You have the handle tube of a hand-held bore gauge: it joins the measuring head to the dial's holder and houses a push rod.

Datum is the tube's seat on the head. The head's neck is 11.5 mm across, with an M9 x 0.5 socket 11.8 mm deep. The holder seats 113 mm above, with an 11 mm long M9 x 0.5 spigot. Inside run a stainless rod (10.3 µm/m per degree), 5 mm at its thickest, and a 4.4 mm spring. A brass bush for the rod, 6.515 mm across and 6 mm long, is pressed in at the bottom, starting 11 mm below the datum. A plastic grip with an 11.45 mm bore is pressed on from 33.5 mm upward.

Worst load: 50 N sideways on the dial's case, 166 mm above the datum. When tube and rod warm by 10 degrees they may part by 0.005 mm at most. Oily hands. 2,000 a year.

Warming decides the material. Over 113 mm, aluminium would outgrow the rod by 0.014 mm in 10 degrees; steel does so by about 0.002 mm. I use S355 tube, ground to 11.5 mm so that it runs flush with the neck and is 0.05 mm tight in the grip, and satin chromed against oily hands. The 0.05 mm alone can't be trusted to keep the grip from turning, as the plastic creeps and its moulded bore may vary by as much. So a straight knurl of 72 ridges, 0.15 mm deep, is rolled on the tube from 36 to 46 mm above the datum, before chroming. Rolling lifts its crests to 11.6 mm, so they still bite 0.05 mm deep all round in a bore that comes out at 11.5 mm. It lies near the grip's foot, so that only the last 12.5 mm of the pressing goes over it.

The bore is 6 mm, clear of rod and spring. It opens to 6.5 mm at the foot for the bush. The foot is an 11 mm M9 x 0.5 spigot with a 1 mm relief, so that the shoulder seats squarely. At the top the same thread runs 12 mm deep, 1 mm more than the holder's spigot needs, with 3 mm of plain bore below it.

The relief is the weakest place: 8.2 mm outside, 6 inside, modulus 38.6 mm³. The push makes 50 × 166 / 38.6 = 215 MPa, against a yield of 355.

The model, in CadQuery:

```python
"""Tube."""

import cadquery as cq

FINE = 0.5  # pitch of the fine threads
RELIEF_W, RELIEF_DEEP = 1, 0.4  # thread reliefs
AXIS_HEIGHT = 9
NECK_TOP = 20
TUBE_D, TUBE_BORE, TUBE_TOP, TUBE_THREAD, SPIGOT_L = 11.5, 6, 142, 9, 11  # bore and threads
ROD_BUSH_D = 6.5
ROD_BUSH_L = 6
TUBE_MOUTH = 15
KNURL_FOOT, KNURL_L, KNURL_D, KNURL_DEEP, KNURL_RIBS = 36, 10, 11.6, 0.15, 72  # rolled under the grip; foot from the seat, diameter over the crests
TUBE_FOOT = AXIS_HEIGHT + NECK_TOP


def stepped(start, *steps, ends=(0.2, 0.2)):
    """Half section of a stepped round from start; a step is (diameter, where it ends). ends: chamfers."""
    points, z = [], start
    for d, end in steps:
        points += [(d / 2, z), (d / 2, end)]
        z = end
    (r0, r1), (c0, c1) = (points[0][0], points[-1][0]), ends
    if c0:
        points[:1] = [(r0 - c0, start), (r0, start + c0)]
    if c1:
        points[-1:] = [(r1, z - c1), (r1 - c1, z)]
    return cq.Workplane("XZ").polyline([(0, start), *points, (0, z)]).close()


length = TUBE_TOP - TUBE_FOOT
tube = stepped(
    -SPIGOT_L,
    (TUBE_THREAD, -RELIEF_W),
    (TUBE_THREAD - 2 * RELIEF_DEEP, 0),
    (TUBE_D, KNURL_FOOT),
    (KNURL_D, KNURL_FOOT + KNURL_L),
    (TUBE_D, length),
    ends=(0.4, 0.3),
).revolve(360, (0, 0, 0), (0, 1, 0))
bore = stepped(
    -SPIGOT_L,
    (ROD_BUSH_D, ROD_BUSH_L - SPIGOT_L),
    (TUBE_BORE, length - TUBE_MOUTH),
    (TUBE_THREAD - FINE, length - SPIGOT_L - 1),
    (TUBE_THREAD, length),
    ends=(0, 0),
).revolve(360, (0, 0, 0), (0, 1, 0))

# straight knurl
grooves = (
    cq.Workplane("XY", origin=(0, 0, KNURL_FOOT))
    .polarArray(KNURL_D / 2 + 0.05, 0, 360, KNURL_RIBS)
    .polygon(4, 2 * (KNURL_DEEP + 0.05))
    .extrude(KNURL_L)
)

result = tube.cut(bore).cut(grooves)
```
